- Turned by a dial on top of a mower, this part raises and lowers the cutter motor's cup by 35 mm in 280°.
- Datum: the cutter's vertical axis; heights above the ground, mm, cup at its top.
- Cup: right-hand six-start thread, 45 lead, 76 over crests, 68 at the root, in two opposite sectors of about 98°, each parted in its middle by a keyway about 8 wide. It can't turn, and its top is at 194.5.
- Below: a fixed ring face at 141 to stand on.
- Above: a boss face at 199.3 with a 12.4 hole up through the console at 207. From 205.2 up the hole is 15.2 wide, for a 12 × 2 O-ring that seals on the shaft. Fixed stops hang down to 200, at a radius of 27.
- Dial: sits over the shaft end from 208.5 to 217, held by a 3.9 mm screw; must fit one way only.
- A spring strip, 8 wide at a radius of 47, presses down to mark eight settings 40° apart.
- Load: cutter unit 11 N; mower resting on it 86 N.
- Dry, inside the case, up to the O-ring; water can reach the shaft above it. 30,000 a year.

A full internal thread would need an unscrewing tool. Six lugs do the same work, one for each start. They are 60° apart and 34° long, so each 98° sector of the cup's thread always spans at least one whole lug, apart from the keyway. Six windows in the top let blades of the mould form the lugs' upper flanks, and the tool opens straight.

Acetal slides well on the cup and on the ring it stands on. The wall is about 3 mm, but behind each window the blade's draft thins it to about 2 mm at the top.

The steep lead lets the cutter's weight turn the sleeve: 11 × 45 / 6.28 = 79 N·mm. A flange at the foot, 48.8 mm in radius, therefore has eight notches, 5 mm wide, for the spring.

The roof is at 199 mm, which leaves 0.3 mm of play under the boss. A 4 mm lug on it meets the fixed stops at either end of the 280°. The 12 mm shaft has three unevenly spaced keyways, so the dial fits one way only.

The model, in FreeCAD:

```python
"""Height sleeve. The nut of the height thread: six lugs, each moulded through a window in the top."""

import math
import FreeCAD as App
import Part
from FreeCAD import Vector

WALL = 3
STROKE = 35
DIAL_Z = (208.5, 226)
DIAL_STEPS = 8
DIAL_STEP = 40
DIAL_POINTS = -50
DIAL_RANGE = (DIAL_STEPS - 1) * DIAL_STEP
LEAD, STARTS = STROKE * 360 / DIAL_RANGE, 6
CUP_R = 34
CREST_R = 38
SLEEVE_Z, LUG_Z, LUG_ARC, JOURNAL_D, JOURNAL_TOP = (141, 199), 146, 34, 12, 217
DIAL_KEYS = (0, 110, 250)  # uneven, so that the dial goes on one way only

ORIGIN, AXIS = Vector(0, 0, 0), Vector(0, 0, 1)


def outline(corners, z, inset=0):
    """A wire at z through convex, counter-clockwise corners (x, y), moved inward by inset."""
    points = [Vector(x, y, z) for x, y in corners]
    moved = []
    for k, p in enumerate(points):
        before = (p - points[k - 1]).normalize()
        after = (points[(k + 1) % len(points)] - p).normalize()
        inward = AXIS.cross(before + after).normalize()
        moved.append(p + inward * (inset / math.cos(before.getAngle(after) / 2)))
    return Part.makePolygon(moved + moved[:1])


def rectangle(w, h, x=0, y=0):
    return [(x + i * w / 2, y + j * h / 2) for i, j in ((1, -1), (1, 1), (-1, 1), (-1, -1))]


def slope(degrees):
    return math.tan(math.radians(degrees))


def prism(corners, z0, z1, draft, inset=0):
    """The outline, of its size at z0, raised or sunk to z1; it narrows by draft on the way."""
    start = outline(corners, z0, inset)
    end = outline(corners, z1, inset + abs(z1 - z0) * slope(draft))
    return Part.makeLoft([start, end], True, True)


def turned(profile):
    """A profile (radius, z) revolved about z."""
    points = [Vector(r, 0, z) for r, z in profile]
    return Part.Face(Part.makePolygon(points + points[:1])).revolve(ORIGIN, AXIS, 360)


def ring_of(shape, count, start=0):
    return [shape.rotated(ORIGIN, AXIS, start + 360 * k / count) for k in range(count)]


def helical(section, degrees):
    """A section (radius, z) swept along the right-hand height thread, degrees to each side of +x."""
    wires = []
    for k in range(9):
        a = degrees * (k / 4 - 1)
        t = math.radians(a)
        points = [Vector(r * math.cos(t), r * math.sin(t), z + LEAD * a / 360) for r, z in section]
        wires.append(Part.makePolygon(points + points[:1]))
    return Part.makeLoft(wires, True, False)


DIAL_STOP_R, DIAL_LUG, DIAL_LUG_ANGLE = 27, 4, -50  # the sleeve's lug
PITCH = LEAD / STARTS
THREAD_TOP = LUG_Z + STROKE + PITCH / 2
LUG_ANGLE = 90 + (LUG_Z - (THREAD_TOP - 5.5 * PITCH)) * 360 / LEAD
SLEEVE_R, NOTCH_W = CREST_R + 1, 5


def lug_window():
    """The way of the tool's blade down to one lug."""
    low, top, spread = SLEEVE_Z[0] + 1, SLEEVE_Z[1] + 1, slope(LUG_ARC / 2 + 1)
    band = turned([(CUP_R, low), (SLEEVE_R + 0.1, low), (SLEEVE_R + 0.7, top), (CUP_R - 0.6, top)])
    wedge = prism([(x, side * x * spread) for x, side in ((20, -1), (60, -1), (60, 1), (20, 1))], low, top, -0.6)
    return band.rotated(ORIGIN, AXIS, 180).common(wedge)


def dial_keys(low, play=0):
    key = prism(rectangle(4, 2.4, x=JOURNAL_D / 2 + 0.2), low, JOURNAL_TOP, -0.6, -play)
    return [key.rotated(ORIGIN, AXIS, angle) for angle in DIAL_KEYS]


low, top = SLEEVE_Z
part = turned([
    (SLEEVE_R + 0.2, low),
    (48.8, low),
    (48.8, low + 3),
    (SLEEVE_R + 3.3, low + 3),
    (SLEEVE_R + 2.6, top),
    (JOURNAL_D / 2 + 0.08, top),
    (JOURNAL_D / 2 - 0.08, JOURNAL_TOP - 0.5),
    (JOURNAL_D / 2 - 0.6, JOURNAL_TOP),
    (1.62, JOURNAL_TOP),
    (1.5, JOURNAL_TOP - 12),
    (0, JOURNAL_TOP - 12),
    (0, top + 4),
    (3, top + 4),
    (3.1, top - WALL),
    (SLEEVE_R - 0.4, top - WALL),
])
rim = [e for e in part.Edges
       if isinstance(e.Curve, Part.Circle)
       and abs(e.Curve.Radius - (SLEEVE_R + 2.6)) < 0.001
       and abs(e.Curve.Center.z - top) < 0.001]
part = part.makeFillet(1, rim)
part = part.cut(ring_of(lug_window(), STARTS, LUG_ANGLE))

lug = helical([
    (CUP_R + 0.6, -1.3),
    (CREST_R, -2.65),
    (SLEEVE_R + 1.2, -2.65),
    (SLEEVE_R + 1.2, 2.65),
    (CREST_R, 2.65),
    (CUP_R + 0.6, 1.3),
], LUG_ARC / 2)
lugs = ring_of(lug.translated(Vector(0, 0, LUG_Z)), STARTS, LUG_ANGLE)
dial_lug = Part.makeBox(8, DIAL_LUG, 5, Vector(DIAL_STOP_R - 4, -DIAL_LUG / 2, top - 1))
part = part.multiFuse(lugs + [dial_lug.rotated(ORIGIN, AXIS, DIAL_LUG_ANGLE)]).removeSplitter()

# One notch for each cutting height, and the keyways by which the dial turns it
notch = Part.makeBox(8, NOTCH_W, 3, Vector(46.7 - 4, -NOTCH_W / 2, low))
part = part.cut([notch.rotated(ORIGIN, AXIS, -k * DIAL_STEP) for k in range(DIAL_STEPS)])
part = part.cut([key.rotated(ORIGIN, AXIS, DIAL_POINTS) for key in dial_keys(DIAL_Z[0] - 0.3, 0.1)])

result = part
Part.show(result)
```
